A desk lamp's single straight arm links two cast joints and carries the light's cord along its outside; 4,000 are needed a year. With the lower pivot's level as datum, the arm stands on the floor of a hole 6 mm below it, a hole threaded 12.7 mm × 20 per inch from 13 mm above the datum down to 2 mm short of the floor, with an 11.5 mm core. The upper pivot belongs about 330 mm above the datum, and its joint has the same thread, opens 28 mm below that pivot and takes in 9.5 mm; a lock ring 9.5 mm long runs on the thread just below it. Bending reaches 2.2 N m at the foot, and weight should stay near 0.2 kg because the lower joint has to hold it.

The length follows from the joints: 330 + 6 − 28 + 9.5 = 317.5 mm, made 318 mm.

Stock 12.7 mm tube in S355 steel takes the thread straight on its outside. A 2 mm wall leaves 1.2 mm under the thread. At the thread root, 2.2 N m gives 2,200 / 84 mm³ = 26 MPa, so the wall is ample, and the arm weighs about 0.17 kg.

The lowest 4 mm are turned down to 11 mm. This plain foot passes the unthreaded end of the hole and lets the tube be screwed hard against the floor. Both threads end 21 mm from the tube's ends. At the top that covers 9.5 mm in the joint, 9.5 mm for the lock ring and 2 mm to run the ring back while the joint is lined up.

The tube is sawn, turned and threaded, then painted with 21 mm masked at each end, as paint would jam the threads. It has no side holes, because the cord stays outside.

CAD program (CadQuery, mm):

```python
"""Arm, foot down: z = 0 is the floor it stands on, 6 mm below the lower pivot's level."""

import cadquery as cq

ARM_D = 12.7
ARM_L = 318
ARM_WALL = 2
FOOT_D, FOOT_L = 11, 4  # plain, to pass the end of the lower joint's thread
ARM_BORE = ARM_D - 2 * ARM_WALL

arm = (
    cq.Workplane("XY")
    .circle(FOOT_D / 2)
    .extrude(FOOT_L)
    .faces(">Z")
    .workplane()
    .circle(ARM_D / 2)
    .extrude(ARM_L - FOOT_L)
    .faces(">Z")
    .workplane()
    .hole(ARM_BORE)
)

result = arm
```
